Each end of a floor scrubber's squeegee bar needs something that rolls along walls and shelving, so that the bar itself never scrapes.

- It turns on a fixed upright pin, Ø12 and 23.6 high, standing on the bar's flat top.
- The pin has a head of Ø18 × 2, and on that a screw head of Ø14 × 4.4. Nothing should stick out above the roller to catch on things.
- The end of the bar lies 36.5 mm outboard of the pin's axis, and the roller must touch first.
- Side load up to 500 N; wall speed up to 1 m/s.
- Wet, with detergent and grit; no greasing.
- It must not mark painted walls.
- 800 a year, two per machine.

At 100 mm diameter the rim stands 13.5 mm beyond the end of the bar. At 1 m/s it turns at about 190 rpm, slow enough to run straight on the pin. I chose polypropylene, which shrugs off detergent and slides on steel without grease. 500 N on a 12 × 23 mm bore is only 1.8 MPa.

Moulded, a solid disc 30 mm high would sink and cool slowly, so a moulded roller would have to be hollow from below, with a top and rim of about 3 mm.

Such a hollow part does not carry the 500 N. The rim is widest at its lower edge, 18 mm below the top plate, and a low skirting board pushes there alone. Even if 50 mm of rim shares the load, 500 N × 18 mm bends a 3 mm wall at 120 MPa, and polypropylene yields at about 30 MPa. So the roller is solid, turned from Ø110 polypropylene rod. Its rim is 21 mm thick from top to bottom, and the same push acts 10.5 mm below the middle of that: over 50 mm of rim, 500 N × 10.5 mm gives 1.4 MPa in bending, and the thrust adds 0.5 MPa. Only the hub's foot, Ø18.2, may rub on the bar: the underside is 1 mm higher from there out to Ø78, and 9 mm higher beyond, where the rim ends. Turned from rod, it has no sink marks to fear.

The bore is 12.3 mm at the foot and widens to 12.7 mm at the floor of the recess. The hub is 23.0 mm long against the pin's 23.6, which leaves 0.6 mm of end play. A 7 mm deep recess in the top takes both heads, and the screw's head ends level with the top.

The model, in OpenSCAD:

```openscad
// Roller, turned from solid polypropylene rod.

$fn = 200;

ROLLER_D = 100;
ROLLER_HEIGHT = 30;
ROLLER_AXLE = [12, 23.6];

function unit(v) = v / norm(v);

// Arc of the given radius in the corner at here, between its neighbours.
function corner(before, here, after, radius) =
    let (
        u = unit(before - here),
        v = unit(after - here),
        half = acos(u * v) / 2,
        centre = here + unit(u + v) * radius / sin(half),
        first = here + u * radius / tan(half) - centre,
        sweep = (180 - 2 * half) * sign(cross(-u, v)),
        steps = ceil($fn * abs(sweep) / 360)
    )
    [for (i = [0 : steps])
        let (a = sweep * i / steps)
        centre + [first.x * cos(a) - first.y * sin(a),
                  first.x * sin(a) + first.y * cos(a)]];

// Lines through [x, y] or [x, y, corner radius].
function rounded(points) =
    let (n = len(points), spots = [for (p = points) [p.x, p.y]])
    [for (k = [0 : n - 1])
        each len(points[k]) < 3
            ? [spots[k]]
            : corner(spots[(k + n - 1) % n], spots[k], spots[(k + 1) % n], points[k][2])];

// The upper face from the foot of the bore to the rim, and the lower face back,
// stepped so that only the foot rubs on the bar.
module roller_profile() {
    r = ROLLER_D / 2;
    top = ROLLER_HEIGHT;
    bore = ROLLER_AXLE[0] / 2 + 0.15;
    floor_z = ROLLER_AXLE[1] - 0.6;

    polygon(rounded([
        [bore, 0], [bore + 0.2, floor_z], [10, floor_z, 0.5],
        [10.2, top, 1], [r - 0.3, top, 4], [r, 9],
        [r - 11, 9], [r - 11, 1], [9.1, 1], [9.1, 0]
    ]));
}

module roller() {
    rotate_extrude()
        roller_profile();
}

roller();
```
